Each of seven hydraulic arm joints has a valve block between its motor and servo valve. The datum is the motor's port face, 112 mm across, and its axis. Work ports lie at (±16, 36) mm, the case drain at (-46, 0), and four M8 screws on 65 x 44.4 mm pass through valve and block into the motor. The valve has an ISO 10372-04 face. The block also takes two load-holding valves, two reliefs and a brake solenoid (all M20 x 1.5), two M10 pressure sensors, four M14 line unions from the -x side, and an M14 brake union that points back past the motor. Oil is at 21 MPa, up to 49 L/min. Seven a year.

I put everything in one block of 118 x 130 x 78 mm, so no hose runs between a holding valve and its motor. It is milled from 7075-T6, which keeps the threads and the webs between ways strong at 21 MPa.

All ways are straight drillings from the six faces. Five of them need a plug where the drill came in. Cartridges and sensors screw into the two sides, line unions into the back. The brake port faces the motor at (-48, 50), 69 mm from the axis, so its union passes the 112 mm port face.

Each motor port has a 13 mm seat, 1.5 deep, that squeezes a 2 mm O-ring by a quarter.

The price of the small block is speed: 49 L/min through a 7 mm way is 21 m/s. Each velocity head costs about 0.2 MPa, which has to come out of the supply's margin.

CAD program (CadQuery, mm):

```python
"""Manifold."""

from math import radians, tan
import cadquery as cq

CLEAR = {3: 3.4, 5: 5.5, 6: 6.6, 8: 9, 10: 11, 12: 13.5, 16: 17.5, 20: 22, 24: 26, 36: 39}  # ISO 273


class MANIFOLD:
    back = -74
    front = 44
    wide = 130
    high = 78
    feed_z = 64
    upper_z = 46
    middle_z = 30
    lower_z = 16
    pair_x = 16
    return_x = 13
    solenoid_x = -48
    cross_y = 9
    drain_y = -25
    work_y = 36
    gallery_y = 50
    way = 7
    main = 8
    drain = 6
    tapped = 12
    drilled = 15
    past = 2


class VALVE_FACE:
    bolts = (65, 44.4)
    P = (-11.1, 0)
    T = (11.1, 0)
    A = (0, -11.1)
    B = (0, 11.1)
    G = (-12.7, -9.9)
    pin_hole = 3.5
    pin_deep = 4


INLETS = ((0, MANIFOLD.feed_z), (-MANIFOLD.gallery_y, MANIFOLD.feed_z),  # y and z of pressure, return, drain, pilot
          (MANIFOLD.drain_y, MANIFOLD.middle_z), (MANIFOLD.work_y, MANIFOLD.middle_z))
BRAKE_OUTLET = (MANIFOLD.solenoid_x, MANIFOLD.gallery_y)
MOTOR_PORTS = [(MANIFOLD.pair_x, MANIFOLD.work_y), (-MANIFOLD.pair_x, MANIFOLD.work_y), (-46, 0)]  # B, A, case drain


class O_RING:
    bore = 9
    cord = 2
    seat = 13
    deep = 1.5  # squeezed by a quarter


class PLUG_PORT:
    m = 10
    pitch = 1
    cone = 11.1
    deep = 1.6
    angle = 12
    mouth = MANIFOLD.drilled


class LINE_PORT:
    m = 14
    pitch = 1.5
    cone = 15.8
    deep = 2.4
    angle = 15
    mouth = MANIFOLD.drilled


class CAVITY:
    m = 20
    pitch = 1.5
    cone = 21.8
    deep = 2.4
    angle = 15
    mouth = 19.5
    lead = 0.5
    lead_angle = 30
    # diameter and depth of each sealing step
    three_way = ((16, 34), (14, 44))
    two_way = ((14, 30),)


def manifold_ports():
    """Each screwed port by kind: its place with z outward, its form, its sealing steps, and the drilling that goes on."""
    m, c, side = MANIFOLD, CAVITY, MANIFOLD.wide / 2
    at = lambda origin, way: cq.Plane(origin, normal=way)
    pair, ends = (m.pair_x, -m.pair_x), (VALVE_FACE.P[0] + m.past, m.return_x + m.past, m.solenoid_x + m.past, m.solenoid_x)
    return {
        "fitting": [(at((m.back, y, z), (-1, 0, 0)), LINE_PORT, (), (m.way, x - m.back)) for (y, z), x in zip(INLETS, ends)],
        "brake": [(at((*BRAKE_OUTLET, 0), (0, 0, -1)), LINE_PORT, (), (m.way, m.upper_z + m.past))],
        # Nose to the servo valve's B or A, middle to the motor, mouth to the brake line
        "holding": [(at((x, side, m.upper_z), (0, 1, 0)), c, c.three_way, (m.main, side - y + 2 * m.past)) for x, y in zip(pair, (m.cross_y, -m.cross_y))],
        # Nose to the drain, middle to the pilot supply, mouth to the brake line
        "solenoid": [(at((m.solenoid_x, side, m.middle_z), (0, 1, 0)), c, c.three_way, (m.main, side - m.drain_y + m.past))],
        # Nose to one side of the motor, mouth to the other relief valve
        "relief": [(at((x, -side, m.lower_z), (0, -1, 0)), c, c.two_way, (m.way, side + 1)) for x in pair],
        "sensor": [(at((x, side, m.lower_z), (0, 1, 0)), PLUG_PORT, (), (m.way, side + 1)) for x in pair],
        # The brake line, the way between the relief valves, B, A and T
        "plug": [(at((m.front, m.gallery_y, m.upper_z), (1, 0, 0)), PLUG_PORT, (), (m.main, m.front - m.solenoid_x + m.past)),
                 (at((m.front, -m.gallery_y, m.lower_z), (1, 0, 0)), PLUG_PORT, (), (m.main, m.front + m.pair_x)),
                 (at((m.front, m.cross_y, m.upper_z), (1, 0, 0)), PLUG_PORT, (), (m.way, m.front + m.past)),
                 (at((m.front, -m.cross_y, m.upper_z), (1, 0, 0)), PLUG_PORT, (), (m.way, m.front + m.pair_x + m.past)),
                 (at((m.return_x, -side, m.feed_z), (0, -1, 0)), PLUG_PORT, (), (m.main, side + m.past))]}


def turned(profile, place):
    """Revolves corners (diameter, z) about the place's z."""
    solid = cq.Workplane("XZ").polyline([(d / 2, z) for d, z in profile]).close().revolve(360, (0, 0, 0), (0, 1, 0))
    return solid.val().moved(cq.Location(place))


def holes(body, points, d, z0, z1):
    """Upright holes from z0 to z1."""
    start = cq.Workplane("XY", origin=(0, 0, z0))
    return body.copyWorkplane(start).pushPoints(points).circle(d / 2).cutBlind(z1 - z0)


def drilled(body, place, d, deep):
    """A hole that goes in against the place's z."""
    return body.copyWorkplane(cq.Workplane(place)).circle(d / 2).cutBlind(-deep)


def manifold_wells():
    """Upright drillings: points, diameter, from and to. From the top the servo valve's four ports and its pin, from below the motor's three."""
    m, v = MANIFOLD, VALVE_FACE
    return (([v.P, v.T], m.main, m.high, m.feed_z - m.past), ([v.A, v.B], m.main, m.high, m.upper_z - m.past), ([v.G], v.pin_hole, m.high, m.high - v.pin_deep),
            (MOTOR_PORTS[:2], m.main, 0, m.upper_z), (MOTOR_PORTS[2:], m.drain, 0, m.middle_z + m.past))


def port_mouth(place, port):
    """The O-ring's cone, and the chamfer from it to the thread."""
    foot = port.cone - 2 * port.deep * tan(radians(port.angle))
    return turned([(0, 0), (port.cone, 0), (foot, -port.deep), (0, -port.deep - foot / 2)], place)


def step_tops(steps):
    """Each sealing step of a cavity: diameter, from and to."""
    return [(land, start, end) for start, (land, end) in zip((CAVITY.mouth, *[end for _, end in steps]), steps)]


m, c = MANIFOLD, CAVITY
manifold = cq.Workplane("XY", origin=(m.back, 0, 0)).box(m.front - m.back, m.wide, m.high, centered=(False, True, False))
manifold = (
    manifold.copyWorkplane(cq.Workplane("XY"))
    .rarray(*VALVE_FACE.bolts, 2, 2)
    .circle(CLEAR[8] / 2)
    .cutBlind(m.high)
)
manifold = holes(manifold, MOTOR_PORTS, O_RING.seat, 0, O_RING.deep)
for well in manifold_wells():
    manifold = holes(manifold, *well)
for place, port, steps, way in sum(manifold_ports().values(), []):
    manifold = manifold.cut(port_mouth(place, port))
    for d, deep in ((port.m, m.tapped), (port.m - port.pitch, port.mouth), way):
        manifold = drilled(manifold, place, d, deep)
    for land, start, end in step_tops(steps):
        manifold = manifold.cut(turned(
            [(0, -start), (land + 2 * c.lead, -start), (land, -start - c.lead / tan(radians(c.lead_angle))), (land, -end), (0, -end)], place))

result = manifold
```
